A glass culture vessel, 95 to 97 mm in diameter, is heated and cooled from its side by this block, into which a clamp presses it from the front and inner side. From the vessel's axis on the deck, x to the left and y back, a soft 2 mm liner covers 146° of the glass, centred 24° behind x and from 3 to 151 mm up, and the culture stands up to 162 mm high; from below come M5 screws at (57, −28) and (0, 58), a 10 x 70 mm heater at (57, 32), M4 studs of a cut-out at (44, 51) and a sensor at (24, 58), and the legs of a 6 mm cooling hairpin, bent to 12 mm radius, at (61, −8) and (61, 16). The vessel's carrier drops round the block up to 6 mm off line, with an opening that ends at x 72 and y −60 and 70 and a shelf 172 mm up; this vessel and a second one, for a mirrored block, hang in it with their feet 38 mm below the opening; 300 blocks a year meet 70 °C, water and ethanol.

Heat has to spread from one cartridge over a tall glass wall, so the block is aluminium. An extruded 6063-T6 profile brings the hollow and both cooling channels out of the die, which saves milling and deep drilling over 161 mm. The liner has to end below the chamfer, at 151 mm, so it misses the top 162 − 151 = 11 mm of the highest culture; stirring carries the heat there.

The hollow's radius is 49.8 mm: 48 for a 96 mm vessel, plus the 2 mm liner, less 0.2 mm of squeeze. The heater's hole, 70.2 mm deep, leaves 10.6 mm of metal to the hollow.

The hairpin goes in from above. Its bend needs 12 + 3 = 15 mm, so a slot 17 mm deep sinks it below the top, where the carrier passes. All other holes open downward, away from spills.

A chamfer 5 mm wide, 30° from the vertical, opens the hollow to 54.8 mm radius and catches a 97 mm vessel 6 mm off line. The outer edges have 2.5 mm at the same angle to guide the carrier, which then clears the side by 2 mm. Alone they catch it only 2 + 2.5 = 4.5 mm off line, but the vessels enter 38 mm ahead of the opening, and the two hollows have by then drawn the carrier well within that. An empty carrier has to be set down within 4.5 mm. The block is anodised against water and ethanol. It stays open to the touch, and metal at 70 °C burns skin in about a second. Bare metal doesn't show its heat, so the front face bears a hot-surface sign 20 mm high, from 130 to 150 mm up; it is 23 mm wide, on a flat of 26.6 mm. A laser bleaches it into the anodising, which is dyed black so that the sign stands out. That sign warns only while the carrier is off: in place, the carrier holds a 250 ml bottle 12 mm in front of the face, just where fingers reach round it. So the carrier must bear the same sign, and its designer is asked for it: also 20 mm high, in the middle of the carrier's front, from 16 to 36 mm above the deck.

The part in build123d (millimetres):

```python
"""Left block, from the vessel's axis on the deck.

It is drawn as the right block, with x outward as in the brief, and mirrored at the end, so the finished block lies at negative x.
"""

from math import radians, tan
from build123d import *

BORE = 90
GLASS = 3
BLOCK_H, BLOCK_OUTLINE = 161, [(30, -43), (58, -43), (70, -31), (70, 55), (58, 67), (-10, 67), (-10, 30), (30, -20)]
LINER_T = 2
LINER_SQUEEZE = 0.2
LEAD_IN = 30
CRADLE_LEAD = 5
BLOCK_LEAD = 2.5
BLOCK_SCREWS, HEATER_AT, CUTOUT_AT, SENSOR_AT, HEATER = [(57, -28), (0, 58)], (57, 32), (44, 51), (24, 58), (10, 70)
COIL_AT = (61, 4)
COIL_R = 12
COIL_D = 6
COIL_SLOT = (8, 17)
GLASS_R = BORE / 2 + GLASS
CRADLE_R = GLASS_R - LINER_SQUEEZE + LINER_T
DOWN = (Align.CENTER, Align.CENTER, Align.MAX)
CUT = Mode.SUBTRACT
OVER = Rot(180, 0, 0)


def section(*points):
    """Half section of a round piece, as (radius, height) or (radius, height, corner radius)."""
    face = Face(Wire.make_polygon([(p[0], 0, p[1]) for p in points]))
    for r, z, corner in (p for p in points if len(p) == 3):
        face = face.fillet_2d(corner, [face.vertices().sort_by_distance((r, 0, z))[0]])
    return face


def holes(d, depth, *places):
    with Locations(*places):
        Cylinder(d / 2, depth, align=DOWN, mode=CUT)


def blind(d, pitch, depth, *places):
    """Tapped blind holes, drilled three pitches deeper."""
    core, floor = (d - pitch) / 2, -depth - 3 * pitch
    hole = section((0, 0), (d / 2, 0), (d / 2, -depth), (core, -depth), (core, floor), (0, floor - 0.6 * core))
    with Locations(*places):
        add(Solid.revolve(hole, 360, Axis.Z), mode=CUT)


def turned(*points):
    with BuildPart() as piece:
        revolve(section(*points))
    return piece.part


def lead_in(r, width, top):
    """The cone that chamfers a hollow of radius r."""
    low = top - width / tan(radians(LEAD_IN))
    return turned((0, low), (r, low), (r + width, top), (0, top))


def block_section():
    with BuildSketch() as sketch:
        Polygon(*BLOCK_OUTLINE, align=None)
        Circle(CRADLE_R, mode=CUT)
        fillet(sketch.vertices(), 1)
        with Locations(COIL_AT), GridLocations(0, 2 * COIL_R, 1, 2):
            Circle(COIL_D / 2 + 0.1, mode=CUT)
    return sketch.sketch


def make_right_block():  # bare and open to the touch, as the vessels stay in view; its sensor keeps it within 10 K of the set value
    rise = BLOCK_LEAD / tan(radians(LEAD_IN))
    with BuildPart() as block:
        with BuildSketch():
            Polygon(*BLOCK_OUTLINE, align=None)
        extrude(amount=BLOCK_H - rise)
        extrude(block.faces().sort_by(Axis.Z)[-1], rise, taper=LEAD_IN)
        extrude(block_section(), BLOCK_H, dir=(0, 0, 1), mode=Mode.INTERSECT)
        add(lead_in(CRADLE_R, CRADLE_LEAD, BLOCK_H), mode=CUT)
        with BuildSketch(Plane.XY.offset(BLOCK_H)), Locations(COIL_AT):  # the coil's bend lies sunk in the top
            SlotCenterToCenter(2 * COIL_R, COIL_SLOT[0], rotation=90)
        extrude(amount=-COIL_SLOT[1], mode=CUT)
        holes(HEATER[0], HEATER[1] + 0.2, Pos(HEATER_AT) * OVER)
        blind(5, 0.8, 12, *[Pos(at) * OVER for at in BLOCK_SCREWS])
        blind(4, 0.7, 8, Pos(CUTOUT_AT) * OVER, Pos(SENSOR_AT) * OVER)
    return block.part


# Anodised black; a laser then marks a hot-surface sign on the front face, 20 high, its middle at x -44 and z 140
result = mirror(make_right_block(), Plane.YZ)
```
